- Holds the ink cartridge that marks faulty chips on a wafer, and hangs from a small air slide.
- Datum: the underside of the slide's end plate is z 0; y 0 is the slide's rod, y running to the rear.
- End plate: 24 wide, from y -21 to 26, with M3 threads at x ±4, y -16.
- Cartridge: upright at x 0, y 47.35, with its needle's tip at z -118. It is 7.96 across and 85 long. A collar of 11 has its upper face 48 above the tip.
- An ink tube plugs into the cartridge's top. Operators change cartridges from below.
- Motion: 25 down and up at 100 mm/s. If the needle jams, the cylinder pushes with 68 N.
- Clean room, with ink about; 60 a year.

The needle stands far behind the slide and well below it, so the holder is a stepped bracket: a flange in front, a leg down, and an arm to the rear. It is milled from 6061 plate in one piece 16 wide, and anodised.

The arm's underside is the cartridge's stop. With the collar 48 above the tip, it must lie at 118 - 48 = 70 below the end plate. A new cartridge pushed up against it then has its needle at the right height without setting.

The bore is 8, with 0.04 of play, and 16 long, which keeps the needle upright. An M3 screw from the side grips the cartridge. The arm sits only at the bottom, so the cartridge's top stays open for its tube.

The flange is 6 thick and reaches 13 in front of the leg, so both screws can be reached from below.

A jammed needle bends the 16 × 16 leg by 68 × 47.35 / 683 = 4.7 MPa, which is little for this alloy.

CAD program (FreeCAD, mm):

```python
"""Cartridge holder. Hangs under the slide's end plate."""

import FreeCAD as App
import Part
from FreeCAD import Vector


def grid(us, vs):
    return [(u, v) for u in us for v in vs]


def pair(half, middle=0):
    return (middle - half, middle + half)


PLATE_13 = 12.7
CLEAR = {2: 2.4, 3: 3.4, 4: 4.5, 5: 5.5, 6: 6.6, 8: 9, 12: 13.5}
AXIS_Y = 570
INKER_Y = 520
CYLINDER_SIDE_HOLES = grid([-9], (-10, -30))
INKER_ROD_Y = -PLATE_13 / 2 - CYLINDER_SIDE_HOLES[0][0]
HOLDER_H = 70
CARTRIDGE_Y = AXIS_Y - INKER_Y - INKER_ROD_Y
HOLDER_FLANGE, HOLDER_SCREWS = (-21, 6), grid(pair(4), [-16])  # the flange's front and thickness

front, flange = HOLDER_FLANGE
points = [
    (front, 0),
    (front, -flange),
    (-8, -flange),
    (-8, -HOLDER_H),
    (CARTRIDGE_Y + 8, -HOLDER_H),
    (CARTRIDGE_Y + 8, 16 - HOLDER_H),
    (8, 16 - HOLDER_H),
    (8, 0),
]
profile = Part.makePolygon([Vector(-8, y, z) for y, z in points + points[:1]])
holder = Part.Face(profile).extrude(Vector(16, 0, 0))

# the two inner corners
corners = [Vector(0, -8, -flange), Vector(0, 8, 16 - HOLDER_H)]
inner = [e for e in holder.Edges if any(e.CenterOfMass.distanceToPoint(c) < 1e-4 for c in corners)]
holder = holder.makeFillet(5, inner)

holes = [Part.makeCylinder(CLEAR[3] / 2, flange, Vector(x, y, -flange)) for x, y in HOLDER_SCREWS]
holes.append(Part.makeCylinder(8 / 2, 16, Vector(0, CARTRIDGE_Y, -HOLDER_H)))
holes.append(Part.makeCylinder(3 / 2, 8, Vector(-8, CARTRIDGE_Y, 8 - HOLDER_H), Vector(1, 0, 0)))
for hole in holes:
    holder = holder.cut(hole)

result = holder
Part.show(result)
```
